- Rib in a drone's detachable outer wing, 150 mm from the joint. It takes the outer end of the joiner tube and the inner end of the aileron's hinge.
- Datum: the joiner's axis; x aft, z up.
- Joiner: 21.9 mm tube, ending 9 mm beyond the rib's inner face. At 4 g it presses on the rib with 217 N.
- Wing spar: 16 mm tube at x = 48, z = −0.5.
- Both tubes are fixed at the joint. The wing's skins creep along them by 1 mm with temperature.
- Hinge bush: 7 mm body at x = 142, z = −2.6; 6 N.
- Servo lead: 13 mm passage at x = 75, z = 0.
- Stringers, 1.5 × 6 mm, under the upper skin at x = 24 and 88.
- The space between the skins is 29 mm high at the joiner. A nose piece fills it ahead of x = −32.
- Damp, −20 to +50 °C; 200 a year.

The joiner's 217 N has to cross from one tube to the other, 48 mm behind it. Birch plywood does this as a flat, laser-cut plate that bonds well to the skins, and varnish protects it from damp.

It is 6 mm thick, so the joiner bears with 217 / (21.9 × 6) = 1.7 MPa. Between the tubes, under the stringer's slot, about 23 mm of height is left: 217 / 141 mm² = 1.5 MPa in shear. Only 3 to 4 mm of wood remains above and below the joiner, where the bonded skins back it.

The tube holes are 0.2 mm over size, 22.1 and 16.2 mm, so the rib can slide as the skins creep. The bush is glued, so its hole is only 0.1 mm over. Slots 1.6 mm wide take the stringers. The rib runs 172 mm aft of the joiner, past the hinge.

The model, in build123d:

```python
"""Hinge rib, sketched with x aft and y up; the joiner's axis, the brief's datum, lies at (580, 7)."""

import math
from bisect import bisect
from build123d import *

def about(middle, size):
    return middle - size / 2, middle + size / 2


SKIN = 1.15
BOND = 0.1  # epoxy line
SEAM = 0.15  # between two trimmed edges
LEAD_X, TRAIL_X = 504, 778
JOINT_Y = 583  # the outer wings plug on here
TIP_Y = 1112
WING = [  # along the span, leading edge, trailing edge, thickness and camber as shares of the chord
    (JOINT_Y, LEAD_X, TRAIL_X, 0.13, 0.03),
    (850, 535, TRAIL_X, 0.122, 0.03),
    (TIP_Y, 569, TRAIL_X, 0.115, 0.03),
    (1208, 598, 786, 0.105, 0.025),
    (1250, 621, 792, 0.095, 0.02),
    (1298, 657, 796, 0.085, 0.015),
    (1326, 690, 800, 0.08, 0.01),
    (1338, 718, 799, 0.07, 0.005),
    (1343, 748, 792, 0.06, 0),
]
EDGE = 0.7  # half the thickness of a trailing edge
PLUG_NECK = (12, 3)
PLUG_FLAT = 5
BUSH_D = 7
SLIP = 0.1
SLIDING = 0.2
SPAR_AT = (580, 7)
JOINER = (21.9, 20)
JOINER_Y = (JOINT_Y - 150, 742)
OUTER_SPAR, OUTER_SPAR_AT = (16, 14), (628, 6.5)
WING_DOWEL, WING_DOWEL_AT, WING_DOWEL_Y = 8, (680, 7), (560, 636)
LEAD_WAY = (655, 7)
WAY_D = 13
LIP_X = 548
LIP_W = 13
STRINGER_T = 1.5
OUTER_STRINGERS = (6, (604, 668))
RIB_T = 3
RIB_END = 752
OUTER_RIB_Y = (JOINT_Y + SEAM, 632, 733, 860, 1000)
OUTER_RIB_T = (RIB_T, RIB_T, 6, RIB_T, RIB_T)  # the hinge rib bears the joiner's end
AILERON_AT = (722, 4.4)
AILERON_Y = (OUTER_RIB_Y[2] + OUTER_RIB_T[2], TIP_Y + SEAM)  # between the faces that carry its bushes
REAR_WEB_X = 708


def blend(rows, at):
    """The row at a place between the given ones, on curves that never overshoot them."""
    xs = [r[0] for r in rows]
    k = min(max(bisect(xs, at) - 1, 0), len(xs) - 2)
    h = xs[k + 1] - xs[k]
    t, out = (at - xs[k]) / h, []
    for ys in list(zip(*rows))[1:]:
        before, rate, after = ((ys[i + 1] - ys[i]) / (xs[i + 1] - xs[i]) for i in (max(k - 1, 0), k, min(k + 1, len(xs) - 2)))
        p, q = (2 * a * rate / (a + rate) if a * rate > 0 else 0 for a in (before, after))
        out.append((1 + 2 * t) * (1 - t) ** 2 * ys[k] + t * (1 - t) ** 2 * h * p + t * t * (3 - 2 * t) * ys[k + 1] + t * t * (t - 1) * h * q)
    return out


def spline(point, start, end, count):
    """A smooth edge through point(t), t from start to end."""
    step, tiny = (end - start) / count, 1e-3
    ways = [(point(start + step * tiny) - point(start)) / tiny, (point(end) - point(end - step * tiny)) / tiny]
    return Edge.make_spline([point(start + step * k) for k in range(count + 1)], ways, parameters=list(range(count + 1)), scale=False)


def closed(a, b=None):
    """One edge closed by a line, or two edges that run the same way by two."""
    return Wire([a, Edge.make_line(a @ 1, a @ 0)] if b is None else [a, Edge.make_line(a @ 1, b @ 1), b, Edge.make_line(b @ 0, a @ 0)])


def upward(face):
    return face if face.normal_at().Z > 0 else -face


def foil_point(row, turn, depth=0.0, swell=0.0):
    """On an aerofoil in the XZ plane: turn is 0 at the nose, pi at the trailing edge above and -pi below."""
    lead, trail, thick, camber = row

    def outside(turn):
        root = math.sin(turn / 2)
        u, chord = root * root, trail - lead
        half = 5 * thick * chord * (0.2969 * abs(root) - 0.126 * u - 0.3516 * u**2 + 0.2843 * u**3 - 0.1036 * u**4) + EDGE * u
        mean = camber * chord * ((0.8 * u - u * u) / 0.16 if u < 0.4 else (0.2 + 0.8 * u - u * u) / 0.36)
        return Vector(lead + chord * u, 0, mean + math.copysign(half, root) + swell * half * (1 - u) ** 3 * (turn > 0))

    way = (outside(min(turn + 0.01, math.pi)) - outside(max(turn - 0.01, -math.pi))).normalized()
    return outside(turn) + Vector(way.Z, 0, -way.X) * depth


def foil_turn(row, x):
    return 2 * math.asin(math.sqrt((x - row[0]) / (row[1] - row[0])))


def foil_side(row, start, end, depth=0.0, count=18):
    return spline(lambda turn: foil_point(row, turn, depth), start, end, count)


def wing_row(span):
    return blend(WING, max(span, JOINT_Y))


def wing_section(span, front, back, depth=SKIN + BOND):
    """The face in (x, z) that fits inside the wing's skins, between two x."""
    row = wing_row(span)
    turn = foil_turn(row, back + 2)
    inside = upward(Face(closed(foil_side(row, -turn, turn, depth, 28))).rotate(Axis.X, -90))
    return (inside & Face.make_rect(back - front, 100, Plane(((front + back) / 2, 0)))).face()


CUT = Mode.SUBTRACT
FAR = 2000
ANY = (-FAR, FAR)


def panel(xs, ys, radius=0.0, mode=Mode.ADD):
    """In a sketch: a rectangle between two x and two y."""
    with Locations((sum(xs) / 2, sum(ys) / 2)):
        size = [max(v) - min(v) for v in (xs, ys)]
        RectangleRounded(*size, radius, mode=mode) if radius else Rectangle(*size, mode=mode)


def discs(d, centres, mode=Mode.ADD):
    with Locations(*centres):
        Circle(d / 2, mode=mode)


def holes(d, centres):
    discs(d, centres, CUT)


def keyed(d, flat, centre=(0, 0), play=0.0, mode=Mode.ADD):
    """In a sketch: a circle with a flat toward +x."""
    with BuildSketch() as outline:
        Circle((d + play) / 2)
        panel((flat + play / 2, d), ANY, mode=CUT)
    add(outline.sketch.moved(Pos(*centre)), mode=mode)


def plug_hole(centre):
    """In a rib's sketch; the connector is bonded in from behind."""
    keyed(PLUG_NECK[0], PLUG_FLAT, centre, SLIP, CUT)


def inside_z(span, x, up, depth=SKIN + BOND):
    """The inner face of the upper or the lower skin."""
    row = wing_row(span)
    near = foil_point(row, up * foil_turn(row, x), depth).X
    return foil_point(row, up * foil_turn(row, 2 * x - near), depth).Z


def stringer_top(span, x):
    return min(inside_z(span, edge, 1) for edge in about(x, STRINGER_T))


def stringer_slots(span, stringers):
    height, xs = stringers
    for x in xs:
        panel(about(x, STRINGER_T + SLIP), (stringer_top(span, x) - height - SLIP, FAR), mode=CUT)


def tube_holes(*tubes, play=SLIP):
    for d, centre in tubes:
        holes(d + play, [centre])


k = 2

span, play = OUTER_RIB_Y[k] + OUTER_RIB_T[k], SLIP if k < 2 else SLIDING
front = [LIP_X, LIP_X, LIP_X, LEAD_X, wing_row(span)[0] + LIP_W + 1][k]
with BuildPart() as rib:
    with BuildSketch():
        add(wing_section(span, front, RIB_END if span <= AILERON_Y[0] else REAR_WEB_X))
        tube_holes((OUTER_SPAR[0], OUTER_SPAR_AT), play=play)
        if k:
            holes(WAY_D, [LEAD_WAY])
            stringer_slots(span, OUTER_STRINGERS)
        else:
            plug_hole(LEAD_WAY)
        if span < JOINER_Y[1]:
            tube_holes((JOINER[0], SPAR_AT), play=play)
        if span < WING_DOWEL_Y[1]:
            tube_holes((WING_DOWEL, WING_DOWEL_AT))
        if span <= AILERON_Y[0]:
            tube_holes((BUSH_D, AILERON_AT))
    extrude(amount=OUTER_RIB_T[k])

result = rib.part
```
